This part carries two tube fittings through the top of a solvent bottle cap, and must turn freely while the cap's collar is screwed down round it.

Datum: the collar's flat top, on which the part rests.
- **Collar:** opening 19 mm, 2.5 mm deep, with a 0.8 mm × 45° lead at the top. Thread crests of 22.8 mm lie below.
- **Gasket ring:** pushed on from below, and must stay on under a 30 N pull on the tubes. Its 18 mm bore runs from 3.0 to 6.0 mm down. Its internal groove is 18.7 mm across from 3.8 to 4.2 mm down, tapering to the bore at 4.9 mm.
- **Fittings:** two 1/4-28 UNF flat-bottom, heads 9.4 mm across and at least 2 mm apart, floor 6.4 to 8.5 mm deep. Some plugs are threaded to the nose.
- **Tubes:** 3.2 mm, entering a bottle bore as small as 13 mm.

It meets water, alcohols, acetonitrile and 121 °C steam. Spills must run off. Yearly need: 5,000.

Solvent touches this part, so it is PTFE, which can't be injection moulded; it is turned from bar.

The ports need a head wider than the collar's opening, so the part drops in from above. The 26.2 mm skirt rests on the collar, and an 18.7 mm neck turns with 0.3 mm of play. Below it, an 18.1 mm stem grips the gasket's bore. An 18.5 mm barb catches in the groove: 30 N on 11.5 mm² is 2.6 MPa.

The mouths are 12.2 mm apart, which keeps the heads 2.9 mm clear. Upright ports there would break through the neck, so they lean outward by 10°. About 1.1 mm of wall remains, and both passages emerge within an 11.5 mm circle.

Each floor is 7.5 mm deep, under a 2.4 mm relief that lets fully threaded plugs seat. The 3.3 mm passages clear the tubes. An 18° cone sheds spills.

The model, in CadQuery:

```python
"""Insert."""

from math import cos, radians, sin, tan
import cadquery as cq

SHOULDER_T, OPENING_D, OPENING_LEAD = 2.5, 19, 0.8
SKIRT_D, SKIRT_LAND, SKIRT_H = 26.2, 0.6, 1.8
RIM_D, RIM_H, RIM_EDGE_R = 25, 3.5, 0.3
CONE_SLOPE, APEX_R = 18, 3
PLAY, END_PLAY = 0.3, 0.5  # of the neck in the collar, on the diameter and along the axis
STEM_D, STEM_H, STEM_LEAD = 18.1, 3, 0.2  # below the neck; it carries the gasket
BARB_D, BARB_DOWN, BARB_LAND, BARB_LEAD_H = 18.5, 0.9, 0.2, 0.7  # keeps the gasket on, and takes no clamp load
NECK_D = OPENING_D - PLAY
STEP_Z = -SHOULDER_T - END_PLAY
BARB_Z = STEP_Z - BARB_DOWN
FOOT_Z = STEP_Z - STEM_H
APEX_Z = RIM_H + RIM_D / 2 * tan(radians(CONE_SLOPE))
PORT_D = 6.35
PORT_CHAMFER = 0.25
PORT_R, PORT_SIDES = 6.1, (0, 180)
PORT_TILT = 10  # outward lean of the bores under the cone
FLOOR_DEPTH, RELIEF_D, RELIEF_W = 7.5, 6.5, 2.4  # the thread runs out into a relief, so that a plug reaches the floor
PASSAGE_D, PASSAGE_DEPTH = 3.3, 13  # right through, for 1/8 inch tube
THREAD_DEPTH = FLOOR_DEPTH - RELIEF_W
PORT_Z = APEX_Z - PORT_R * tan(radians(CONE_SLOPE))
MOUTH_CLEARANCE = 2  # the bore tool stands out of the sloping cone

# Centres of the rim edge and apex roundings
slope, tilt = radians(CONE_SLOPE), radians(PORT_TILT)
rim_x = RIM_D / 2 - RIM_EDGE_R
rim_z = RIM_H + RIM_EDGE_R * tan(slope) - RIM_EDGE_R / cos(slope)
apex_z = APEX_Z - APEX_R / cos(slope)

# Stem with its barb, neck, skirt, rim and cone
body = (
    cq.Workplane("XZ")
    .polyline([
        (0, FOOT_Z), (STEM_D / 2 - STEM_LEAD, FOOT_Z), (STEM_D / 2, FOOT_Z + STEM_LEAD),
        (STEM_D / 2, BARB_Z - BARB_LAND - BARB_LEAD_H), (BARB_D / 2, BARB_Z - BARB_LAND), (BARB_D / 2, BARB_Z),
        (STEM_D / 2, BARB_Z), (STEM_D / 2, STEP_Z),
        (NECK_D / 2, STEP_Z), (NECK_D / 2, -OPENING_LEAD), (NECK_D / 2 + OPENING_LEAD, 0),
        (SKIRT_D / 2, 0), (SKIRT_D / 2, SKIRT_LAND), (RIM_D / 2, SKIRT_H),
    ])
    .lineTo(RIM_D / 2, rim_z)
    .threePointArc(
        (rim_x + RIM_EDGE_R * cos(slope), rim_z + RIM_EDGE_R * sin(slope)),
        (rim_x + RIM_EDGE_R * sin(slope), rim_z + RIM_EDGE_R * cos(slope)),
    )
    # Rounded apex
    .lineTo(APEX_R * sin(slope), apex_z + APEX_R * cos(slope))
    .threePointArc(
        (APEX_R * sin(slope / 2), apex_z + APEX_R * cos(slope / 2)),
        (0, apex_z + APEX_R),
    )
    .close()
    .revolve(360, (0, 0, 0), (0, 1, 0))
)

# Ports, each a thread with a chamfered mouth, a relief over the ferrule seat and a tube passage
port = cq.Plane(
    origin=(PORT_R, 0, PORT_Z),
    xDir=(cos(tilt), 0, -sin(tilt)),
    normal=(sin(tilt), 0, cos(tilt)),
)
thread = (
    cq.Workplane(port)
    .workplane(offset=-THREAD_DEPTH)
    .circle(PORT_D / 2)
    .extrude(THREAD_DEPTH + MOUTH_CLEARANCE)
)
relief = cq.Workplane(port).workplane(offset=-FLOOR_DEPTH).circle(RELIEF_D / 2).extrude(RELIEF_W)
passage = cq.Workplane(port).circle(PASSAGE_D / 2).extrude(-PASSAGE_DEPTH)

for side in PORT_SIDES:
    body = body.cut(thread.rotate((0, 0, 0), (0, 0, 1), side))
body = body.edges().filter(lambda e: e.geomType() == "BSPLINE").chamfer(PORT_CHAMFER)
for side in PORT_SIDES:
    body = body.cut(relief.rotate((0, 0, 0), (0, 0, 1), side))
    body = body.cut(passage.rotate((0, 0, 0), (0, 0, 1), side))

result = body
```
